On each side of a truck's sensor head hangs a small lamp that throws a red warning line on the floor. Design its holder; one drawing should serve left and right.

The head's side wall has two M4 threads on a horizontal line, 26 apart. Datum is the front one. The lamp weighs 140 g and turns on an M6 screw for aiming. That screw runs fore and aft, level with the threads and 40 out from the wall. The lamp's seat faces backward, 20 ahead of datum, and its 40 mm body hangs behind the seat. It is set tilted 28 degrees outward.

The lamp's lead enters the wall above the threads, so stay within 20 over their line. The truck's travel shakes it, and heads get bumped on it. 600 a year.

An angle with one bend joins the two faces: one leg flat on the wall, one standing out in front of the lamp. The lamp is light, so 3 mm S235 is chosen for knocks, not for weight.

The wall leg is 61 long, with two 4.5 mm holes for the M4 screws. The other leg reaches 53 out from the wall and has a 6.6 mm hole at 40. The lamp clamps against its rear face and can be turned to any tilt before the screw is tightened, so the 28 degrees needn't be built into the bend.

All holes lie on the middle line of a strip 26 high. Turned upside down, the right bracket is the left one, and 600 a year come from one blank and one bend. At 13 above the line it clears the lamp's lead.

The outer end is rounded with radius 12, as it sticks out at the side. It is laser-cut and bent over a 3 mm radius. The laser leaves the sheet's edges square and sharp all round, and they could cut a head that bumps on them. So both edges of the outline have a 1 mm radius, ground on the flat blank, and the wall leg's corners are cut to the same radius.

The model, in CadQuery:

```python
"""Lamp bracket."""

import cadquery as cq

CLEAR = {3: 3.4, 4: 4.5, 5: 5.5, 6: 6.6, 8: 9, 10: 11, 12: 13.5}
HEAD_W = 152
HEAD_SCREW_YS = (-232, -206)
SIDE_LAMP_X = 116
SIDE_LAMP_Y = -252
LAMP_BRACKET_T = 3


def make_lamp_bracket():
    """The right bracket, placed as on the truck: the wall is x = 76, the front thread (the datum) is at y = -232, and the front is toward -y.
    z = 0 is the threads' line and the bracket's middle, so that it serves both sides."""
    t, reach = LAMP_BRACKET_T, SIDE_LAMP_X + 13
    wall, back, front = HEAD_W / 2, HEAD_SCREW_YS[1] + 12, SIDE_LAMP_Y - t
    bracket = (
        cq.Workplane("XY")
        .moveTo(wall, back)
        .lineTo(wall, front + 2 * t)
        .tangentArcPoint((2 * t, -2 * t))
        .lineTo(reach, front)
        .lineTo(reach, SIDE_LAMP_Y)
        .lineTo(wall + 2 * t, SIDE_LAMP_Y)
        .tangentArcPoint((-t, t))
        .lineTo(wall + t, back)
        .close()
        .extrude(13, both=True)
    )
    bracket = bracket.edges("|Y and >X").fillet(12)
    # heads get bumped here; ground on the flat blank
    bracket = bracket.edges(">Y or (>X and |Z)").fillet(1)
    screw_holes = (
        cq.Workplane("YZ", origin=(wall, 0, 0))
        .pushPoints([(y, 0) for y in HEAD_SCREW_YS])
        .circle(CLEAR[4] / 2)
        .extrude(t)
    )
    lamp_hole = (
        cq.Workplane("XZ", origin=(SIDE_LAMP_X, SIDE_LAMP_Y, 0))
        .circle(CLEAR[6] / 2)
        .extrude(t)
    )
    return bracket.cut(screw_holes).cut(lamp_hole)


result = make_lamp_bracket()
```
